Dirt that a floor robot's roller throws back must not slip away under the machine. Design the flexible lip behind the roller that guides it up into the bin.

Datum: the roller's axis, 20 mm above the floor. The roller sweeps a 21 mm radius.
- The lip is clamped between a guard frame, whose face is 10.45 above the floor, and a bar, whose face is 11.7 above it.
- Four 4 mm spigots on the bar cross this gap, 31 behind the axis, at ±21.5 and ±66 from the middle.
- The clamping room ends 36.7 behind the axis. The bar's front edge is 22.2 behind it.
- The frame's mouth is 150 long at its narrowest, and its rear edge is 24.5 behind the axis.

The lip should just touch a hard floor, give way to rug edges and never touch the roller. It meets grit, hair and some damp. Yearly need: 100,000.

The lip drags on the floor all its life, so I choose natural rubber for its wear and spring-back, compression moulded, which forms the tapered section and its holes in one step.

A flat foot, 1.25 mm thick, fills the 1.25 mm gap that the spigots set. A foot of 1.5 mm, as thick as the lip's root, would be squeezed by 17%. That is too much. Rubber keeps its volume: over the 11.8 mm that are clamped, the squeeze would drive out 3 mm² of section, and the 0.4 mm free behind the foot takes only 0.5 mm² of it. The rest would push the lip up to 2 mm forward, into the roller's sweep, or hold the bar off its spigots. So the foot's moulding tolerance lies on the thin side only; the spigots hold it without a squeeze. Its four holes are 4.3 mm and slip over the spigots, so the lip cannot pull out.

From the foot the lip runs forward and down at about 47 degrees. It passes the roller's sweep on a hard floor with 0.8 mm to spare; a thick rug may close that gap, which needs a test. It thins from about 1.5 mm at the root to 0.7 mm at the tip, so it bends near the floor. The tip is drawn 0.2 mm below floor level, which makes it touch lightly.

At 149 mm long it leaves at least 0.5 mm at each end of the mouth.

CAD program (CadQuery, mm):

```python
"""Scraper, drawn upside down: z grows toward the floor, which lies at z = 80, and the front is +y. The roller's axis is at y = -21.5, z = 60."""

import cadquery as cq

UNDER = 70  # the flat of the underside
GROUND = UNDER + 10  # where the floor lies in work
FRAME = (-81.2, -60, 89.4, 5.2)
FRAME_SCREWS = (-66, -21.5, 21.5, 66)
FRAME_SCREW_Y = -52.5
SCRAPER_Z, SCRAPER_T, SCRAPER_TIP = 68.3, 1.25, (-33, GROUND + 0.2)  # its foot is no thicker than the clamping gap; its lip lies on the floor
SPIGOT = 4

y, z = SCRAPER_TIP
top = SCRAPER_Z + SCRAPER_T
scraper = (
    cq.Workplane("YZ")
    .polyline([(FRAME[1] + 2.2, SCRAPER_Z), (-43.6, SCRAPER_Z), (y, z - 0.5), (y - 0.5, z), (-44.5, top), (FRAME[1] + 2.2, top)])
    .close()
    .extrude(74.5, both=True)
    .copyWorkplane(cq.Workplane("XY", origin=(0, 0, top)))
    .pushPoints([(x, FRAME_SCREW_Y) for x in FRAME_SCREWS])
    .hole(SPIGOT + 0.3)
)

result = scraper
```
